This is what the user's hand holds on the crank of a meat grinder. It spins on a fixed steel pin while the crank turns.

- Pin: 8 mm thick. Measured from the face of the crank's eye, its shank ends at 85.7 mm under a round head, 12 mm across.
- The crank's eye is 13 mm across.
- The grip goes over the pin before the pin is pressed into the crank. It must still turn freely when damp.
- A whole adult hand, pushing with up to 80 N at 60 turns a minute. Fingers should be kept off the crank arm.
- Greasy hands, splashes and wiping, but no soaking.
- It should feel warm and look friendly at a low price.
- Quantity: 100,000 a year.

Beech is cheap, warm to hold and quickly copy-turned from dowel, with its grain along the axis. It is drilled from both ends and lacquered yellow against splashes.

The grip is 84 mm long, which leaves 1.7 mm of end play on the shank. The 8.5 mm bore has 0.5 mm of play, so some swelling won't lock it on the pin.

A collar 25 mm across at the crank's end keeps the fingers off the arm. Behind it the grip narrows to 18 mm, where the wall is still 4.8 mm thick, and then swells to 26 mm in the palm. The far end has a flat face, wider than the pin's head, for the head to bear on. Large radii let the copying tool follow the outline in one sweep.

The part in FreeCAD (millimetres):

```python
"""Grip."""

import math

import FreeCAD as App
import Part
from FreeCAD import Vector

GRIP_L = 84
GRIP_BORE = 8.5
GRIP_CONTOUR = [(12.6, 0, 1.2), (12.6, 7.5, 7), (8.2, 16, 22), (15.3, 60, 100), (8.6, GRIP_L, 2.5)]  # corners: radius, place, rounding

points = [
    Vector(GRIP_BORE / 2, 0, 0),
    *[Vector(u, 0, v) for u, v, _ in GRIP_CONTOUR],
    Vector(GRIP_BORE / 2, 0, GRIP_L),
]

edges = []
last = points[0]
for i, (u, v, radius) in enumerate(GRIP_CONTOUR, start=1):
    corner = points[i]
    back = (points[i - 1] - corner).normalize()
    ahead = (points[i + 1] - corner).normalize()
    half = back.getAngle(ahead) / 2
    setback = radius / math.tan(half)
    start = corner + back * setback
    middle = corner + (back + ahead).normalize() * (radius / math.sin(half) - radius)
    end = corner + ahead * setback
    edges.append(Part.LineSegment(last, start).toShape())
    edges.append(Part.Arc(start, middle, end).toShape())
    last = end
edges.append(Part.LineSegment(last, points[-1]).toShape())
edges.append(Part.LineSegment(points[-1], points[0]).toShape())

outline = Part.Face(Part.Wire(edges))
grip = outline.revolve(Vector(0, 0, 0), Vector(0, 0, 1), 360)

result = grip
Part.show(result)
```
